A vertical tie runs up the front of the robot's equipment box: a thin aluminium sleeve, 7.94 mm across and 83 mm long, round a bolt. Its axis stands 5.9 mm in front of the box's wall. In handling, a rail or a hook can strike the sleeve and dent it. Design a guard for it, two to a robot and twenty a year.

One sits at the sleeve's lower end, the other starts 65 mm up. Between them, from 37 to 61 mm, other fittings use the sleeve. To one side a port plate begins 8 mm from the sleeve's axis.

Assume the full weight of the robot, 120 N, on one guard, pushing toward the wall. It lives in sea water and sun.

A hard edge would dent the thin sleeve, so the guard should spread a knock over it. I make a block 13 mm wide, 12 mm deep and 11 mm high that slips over the sleeve and is glued there.

Its back stops 0.3 mm short of the wall, so it goes on without scraping the finish. It spreads the push over about 8 × 11 mm of sleeve, 120/88 = 1.4 MPa, which is little for PA12.

The bore is 8.24 mm, which leaves room for glue, and the nylon in front of it is 2.3 mm thick. At 6.5 mm from the axis, the side clears the port plate by 1.5 mm. The upright edges are rounded to 2.5 mm so that lines don't catch. It is sintered in nylon powder, since twenty a year won't carry a mould.

CAD program (CadQuery, mm):

```python
"""Bumper."""

import cadquery as cq

FRAME_W = 203.2
ROD_D = 7.938
ROD_MID = 107.5
BUMPER = (13, 12, 11)

ROD_TO_WALL = ROD_MID - FRAME_W / 2


def make_bumper():
    body = (
        cq.Workplane("XY")
        .box(*BUMPER, centered=(True, True, False))
        .translate((0, ROD_TO_WALL - 0.3 - BUMPER[1] / 2, 0))
        .edges("|Z")
        .fillet(2.5)
    )
    rod = cq.Workplane("XY").circle((ROD_D + 0.3) / 2).extrude(BUMPER[2])
    return body.cut(rod)


result = make_bumper()
```
